The leads of an engraver's moving bridge pass through a drag chain beside the frame. Please design the arm that holds the chain's upper end to the bridge's side plate.

Datum: the front one of two M3 threads in the plate's outer face. Measure outward from that face, rearward and up.

- The second thread is 12 to the rear at the same height. The plate is 5 thick and goes on at least 9 below the threads.
- The chain is 27 wide, centred 47 out, with its upper face 47 up. It takes two M3 screws, 6 and 15 to the rear. Its end is 1 to the rear, and the leads leave it forwards.
- A circuit board's cover begins 25 below the threads.
- A wheel axle's head, 9.5 across, stands 1.3 out of the plate; its centre is 6.7 to the rear and 20 down.

People grab this arm: allow 100 N down at the chain's centre. Otherwise it carries only the chain and leads, at up to 300 mm/s. We build 1,500 a year.

A hand's 100 N, 47 mm out, decides the thickness. The arm is 5052-H32 sheet, 3 mm thick and 26 wide, laser-cut and bent with a 4 mm inside radius, which this alloy takes without cracking.

A leg stands against the plate and turns outward over the chain. The weakest place is the row of screw holes in the leg, where 19.2 of width is left: 100 x 45.5 / (19.2 x 9 / 6) = 158 MPa, against a yield of about 190. It holds, but without much to spare.

The leg runs 9 below the screws, because that lower edge is what it pries against. Each screw then sees 100 x 47 / 9 / 2 = 260 N.

A lip 5 wide turns down at the outer front corner. A 3 mm gap separates it from the flat tab beside it, so the bend doesn't drag the tab along. There are two spare 3.4 holes in the arm.

The part in OpenSCAD (millimetres):

```openscad
/* Y chain bracket. The brief's datum lies at (-457, 16, 89); outward is -X, rearward +Y, up +Z. */

$fn = 96;
eps = 0.01;

CLEAR = 3.4;  // clearance hole of an M3 screw
GANTRY_Y = 98;
BAR_H = 30;
BEAM_LEN = 904;
BEAM_Z = 82;
BEAM_TOP = BEAM_Z + BAR_H / 2;
BEAM_END = BEAM_LEN / 2;
PLATE_T = 5;
PLATE_OUT = BEAM_END + PLATE_T;
CHAIN_SCREWS = [5, 14];
CHAIN_MOVING = GANTRY_Y + 17;
CHAIN_TOP = 136;
CHAIN_ACROSS = -504;
BRACKET_T = 3;
BRACKET_R = 4;  // inside the bends
CORNER_R = 2;
Y_BRACKET_Y = [10, 36];
Y_BRACKET_LIP = 5;
Y_BRACKET_SPARE = [-482, -472];
PLATE_BOTTOM = 80;
LIP_BOTTOM = 125;
LIP_END = -515 - BRACKET_T / 2;
LIP_ROOT = LIP_END + BRACKET_T + BRACKET_R + 2;
Y_BRACKET_SCREWS = [[16, 89], [28, 89]];

lip = Y_BRACKET_Y[0] + Y_BRACKET_LIP;
top = CHAIN_TOP + BRACKET_T;

// Upright area with both upper corners rounded.
module arch(x0, x1, z0, z1, r) {
    hull() {
        translate([x0, z0]) square([x1 - x0, 1]);
        for (x = [x0 + r, x1 - r])
            translate([x, z1 - r]) circle(r);
    }
}

// Section of the folded sheet, in X and Z.
module section() {
    difference() {
        arch(LIP_END, -PLATE_OUT, PLATE_BOTTOM, top, BRACKET_R + BRACKET_T);
        arch(LIP_END + BRACKET_T, -PLATE_OUT - BRACKET_T,
             PLATE_BOTTOM - 1, CHAIN_TOP, BRACKET_R);
        translate([LIP_END - 1, PLATE_BOTTOM - 1])
            square([BRACKET_T + 2, LIP_BOTTOM - PLATE_BOTTOM + 1]);
    }
}

module folded() {
    translate([0, Y_BRACKET_Y[1], 0])
        rotate([90, 0, 0])
            linear_extrude(Y_BRACKET_Y[1] - Y_BRACKET_Y[0]) section();
}

// Flat tongue beside the lip, with rounded outer corners.
module tongue() {
    y0 = lip + BRACKET_T;
    y1 = Y_BRACKET_Y[1];
    translate([0, 0, CHAIN_TOP])
        linear_extrude(BRACKET_T)
            hull() {
                translate([LIP_ROOT - 1, y0]) square([1 + eps, y1 - y0]);
                for (y = [y0 + CORNER_R, y1 - CORNER_R])
                    translate([LIP_END + CORNER_R, y]) circle(CORNER_R);
            }
}

// Cutter that rounds a lower corner of a sheet end; side points into the sheet along Y.
module corner(x, y, z, side) {
    translate([x - eps, y, z])
        rotate([90, 0, 90])
            linear_extrude(BRACKET_T + 2 * eps)
                scale([side, 1])
                    difference() {
                        translate([-eps, -eps]) square(CORNER_R + eps);
                        translate([CORNER_R, CORNER_R]) circle(CORNER_R);
                    }
}

// The corners at both ends of the folded section.
module round_corners() {
    corner(-PLATE_OUT - BRACKET_T, Y_BRACKET_Y[0], PLATE_BOTTOM, 1);
    corner(-PLATE_OUT - BRACKET_T, Y_BRACKET_Y[1], PLATE_BOTTOM, -1);
    corner(LIP_END, Y_BRACKET_Y[0], LIP_BOTTOM, 1);
    corner(LIP_END, lip, LIP_BOTTOM, -1);
}

module hole() {
    translate([0, 0, -eps]) cylinder(d = CLEAR, h = BRACKET_T + 2 * eps);
}

module holes() {
    for (p = Y_BRACKET_SCREWS)
        translate([-PLATE_OUT, p[0], p[1]]) rotate([0, -90, 0]) hole();
    for (x = Y_BRACKET_SPARE)
        translate([x, (Y_BRACKET_Y[0] + Y_BRACKET_Y[1]) / 2, CHAIN_TOP]) hole();
    for (s = CHAIN_SCREWS)
        translate([CHAIN_ACROSS, CHAIN_MOVING - GANTRY_Y + s, CHAIN_TOP]) hole();
}

difference() {
    union() {
        difference() {
            folded();
            translate([LIP_END - 1, lip, BEAM_TOP])
                cube([LIP_ROOT - LIP_END + 1, Y_BRACKET_Y[1] - lip + 1, top - BEAM_TOP + 1]);
        }
        tongue();
    }
    round_corners();
    holes();
}
```
